- Pumps clean water at 2,900 rpm: 900 l/min at 12 m, at least 24 m with the valve shut. It turns anticlockwise seen from its eye.
- Datum: shaft axis, z plus toward the motor.
- Shaft 20 across, with a 6 x 6 x 25 key from z = -10.5 to 14.5 that stands 2.5 proud.
- Clamped with about 19 kN between a 39 mm spacer at z = 15 and a 30 mm washer at z = -17.
- Iron casing: eye bore 82 from z = -35 to -22.5; then a cone from radius 42.5, z = -20.4 to radius 86, z = -9.5. Cover wall at z = 15 from radius 31 to 79.
- Torque 13 N m, 40 at starting.
- Always wet, often standing still for months; 4,000 a year.

Head sets the diameter: 152 at 2,900 rpm gives 23.1 m/s, and u²/2g is 27 m. Six vanes, 4 thick, sweep back to 20 degrees at the rim, where the passage is 12 wide.

Two shrouds close the vanes, so leakage is limited at one place, a ring of 81.7 in the 82 bore. In standing water an iron ring could rust fast to the iron casing there, hence brass. It is sand cast round a single core for all six passages, which are open at eye and rim so the sand comes out.

The bore is finished to H7 and the keyway broached through. At starting the key pushes with 40/0.010 = 4 kN on about 19 x 2.5 mm, 84 MPa. The washer sits on a faced seat and presses the hub with about 50 MPa. Finally the wheel is balanced.

The model, in FreeCAD:

```python
"""Impeller."""

import math
import FreeCAD as App
import Part
from FreeCAD import Vector

EYE_BORE = 82
IMPELLER_R, EYE_R, EYE_PLAY, EYE_Z, HUB_FRONT, HUB_BACK, SHROUD_BACK, LEAD_IN = 76, 36, 0.3, -33, -17, 15, 11, 1
RING_R = (EYE_BORE - EYE_PLAY) / 2
IMPELLER = [(RING_R - LEAD_IN, EYE_Z), (RING_R, EYE_Z + LEAD_IN), (RING_R, -18.5), (IMPELLER_R, -9.5), (IMPELLER_R, SHROUD_BACK), (20, SHROUD_BACK), (20, HUB_BACK), (0, HUB_BACK), (0, EYE_Z)]
PASSAGE = [(0, EYE_Z - 3), (EYE_R, EYE_Z - 3), (EYE_R, -15.5, 8), (IMPELLER_R + 4, -4.3), (IMPELLER_R + 4, 7), (16.5, 6, 14), (16.5, HUB_FRONT - 2), (0, HUB_FRONT - 2)]
VANES, VANE_T, VANE_ARC = 6, 4, [(40, 0), (58, 46), (78, 85)]  # radius, degrees: swept back, 20 degrees at both ends
HUB_BORE = 20
KEY_W = 6
KEY_HUB = 2.8

Z_AXIS = Vector(0, 0, 1)


def polar(radius, degrees):
    return radius * math.cos(math.radians(degrees)), radius * math.sin(math.radians(degrees))


def outline(points):
    """A polygon; a third number rounds its corner."""
    corners = [Vector(p[0], 0, p[1]) for p in points]
    stops = []  # where each corner begins and ends
    arcs = []
    for i, (u, v, *blend) in enumerate(points):
        corner = corners[i]
        if not blend:
            stops.append((corner, corner))
            arcs.append(None)
            continue
        radius = blend[0]
        back = (corners[i - 1] - corner).normalize()
        ahead = (corners[(i + 1) % len(corners)] - corner).normalize()
        half = back.getAngle(ahead) / 2
        start = corner + back * (radius / math.tan(half))
        end = corner + ahead * (radius / math.tan(half))
        middle = corner + (back + ahead).normalize() * (radius / math.sin(half) - radius)
        stops.append((start, end))
        arcs.append(Part.Arc(start, middle, end).toShape())

    edges = []
    for i, arc in enumerate(arcs):
        if arc:
            edges.append(arc)
        edges.append(Part.LineSegment(stops[i][1], stops[(i + 1) % len(stops)][0]).toShape())
    return Part.Face(Part.Wire(edges))


def turned(profile):
    return outline(profile).revolve(Vector(0, 0, 0), Z_AXIS, 360)


def vane():
    path = Part.Arc(*[Vector(*polar(*p), -20) for p in VANE_ARC]).toShape()
    first, last = path.FirstParameter, path.LastParameter
    left, right = [], []
    for u in (first, (first + last) / 2, last):
        side = path.tangentAt(u).cross(Z_AXIS) * (VANE_T / 2)
        left.append(path.valueAt(u) - side)
        right.append(path.valueAt(u) + side)
    inner_tip = path.valueAt(first) - path.tangentAt(first) * (VANE_T / 2)
    outer_tip = path.valueAt(last) + path.tangentAt(last) * (VANE_T / 2)
    edges = [
        Part.Arc(left[0], left[1], left[2]).toShape(),
        Part.Arc(left[2], outer_tip, right[2]).toShape(),
        Part.Arc(right[2], right[1], right[0]).toShape(),
        Part.Arc(right[0], inner_tip, left[0]).toShape(),
    ]
    return Part.Face(Part.Wire(edges)).extrude(Vector(0, 0, 30))


def impeller_passages():
    blade = vane()
    return turned(PASSAGE).cut([blade.rotated(Vector(0, 0, 0), Z_AXIS, i * 360 / VANES) for i in range(VANES)])


impeller = turned(IMPELLER)
impeller = impeller.cut(impeller_passages())
impeller = impeller.cut(Part.makeCylinder(18, 3, Vector(0, 0, HUB_FRONT - 3)))  # seat of the washer
impeller = impeller.cut(turned([(0, HUB_FRONT), (HUB_BORE / 2, HUB_FRONT), (HUB_BORE / 2, HUB_BACK - LEAD_IN), (HUB_BORE / 2 + LEAD_IN, HUB_BACK), (0, HUB_BACK)]))
keyway = Part.makeBox(HUB_BORE / 2 + KEY_HUB, KEY_W, -2 * HUB_FRONT, Vector(0, -KEY_W / 2, HUB_FRONT))
impeller = impeller.cut(keyway)

result = impeller.removeSplitter()
Part.show(result)
```
